An air slide steadies the top of a can while it is clamped in a chuck. It needs a stand beside the chuck, two per machine and 200 a year. Measure x from the chuck's axis, with the stand at negative x, and z from the station plate it stands on.

- **Station plate:** M6 screws come up through it at x = −215 and −100, y = ±28, and reach 8.5 mm above it.
- **Air slide:** its flat underside lies at z = 90, from x = −238 to −138 and y = ±45. Its M5 screws are at x = −226 and −150, y = ±36, and reach 7 mm below it.
- **Stop block:** stands at the same height at x = −98, with M5 screws at y = ±11.
- **Chuck:** its jaws sweep a radius of 73.7 mm.
- **Load:** the slide pushes along x with up to 130 N, about 100 mm above the plate.

Spatter lands around it.

The stand is mostly height: it lifts a light slide 90 mm and takes a small push. 130 N at 100 mm is 13 N m, which over the 115 mm between the screw rows pulls 113 N on a pair of M6. A solid block would be wasted metal.

A length of rectangular 6063-T6 tube, 100 mm wide and 90 mm high, has the right height as it comes. It only needs sawing to 163 mm and drilling. The 8 mm wall is chosen for its threads: the slide's M5 screws get 7 mm, and the M6 from below get the full wall.

It runs from x = −238, flush with the slide's end, to x = −75. That reaches under the stop block and leaves 1.3 mm to the jaws at their widest setting, so the sawn length and its position matter at that end.

Four M6 threads go into the bottom wall and six M5 into the top.

The model, in OpenSCAD:

```openscad
// Pedestal.

$fn = 96;
eps = 0.01;

// The two values half to either side of middle.
function pm(half, middle = 0) = [middle - half, middle + half];

function grid(firsts, seconds) = [for (a = firsts, b = seconds) [a, b]];

screw_block_screws = grid([0], pm(11));

pedestal_x = [-238, -75];
pedestal_width = 100;
pedestal_height = 90;
pedestal_wall = 8;
pedestal_r = 4;
pedestal_screws = grid([-215, -100], pm(28));

slide_screws = grid([-226, -150], pm(36));

steady_stop = -98;

module holes(span, points, d) {
    for (p = points)
        translate([p[0], p[1], span[0] - eps])
            cylinder(d = d, h = span[1] - span[0] + 2 * eps);
}

module box_tube(span, w, h, wall, radius, middle = 0) {
    translate([span[0], 0, middle])
        rotate([90, 0, 90])
            linear_extrude(span[1] - span[0])
                difference() {
                    offset(r = radius) offset(delta = -radius)
                        square([w, h], center = true);
                    square([w - 2 * wall, h - 2 * wall], center = true);
                }
}

function screws_under(x) = [for (p = screw_block_screws) [x + p[0], p[1]]];

module pedestal() {
    difference() {
        box_tube(pedestal_x, pedestal_width, pedestal_height, pedestal_wall, pedestal_r, pedestal_height / 2);
        holes([0, pedestal_wall], pedestal_screws, 6);
        holes([pedestal_height - pedestal_wall, pedestal_height],
              concat(slide_screws, screws_under(steady_stop)), 5);
    }
}

pedestal();
```
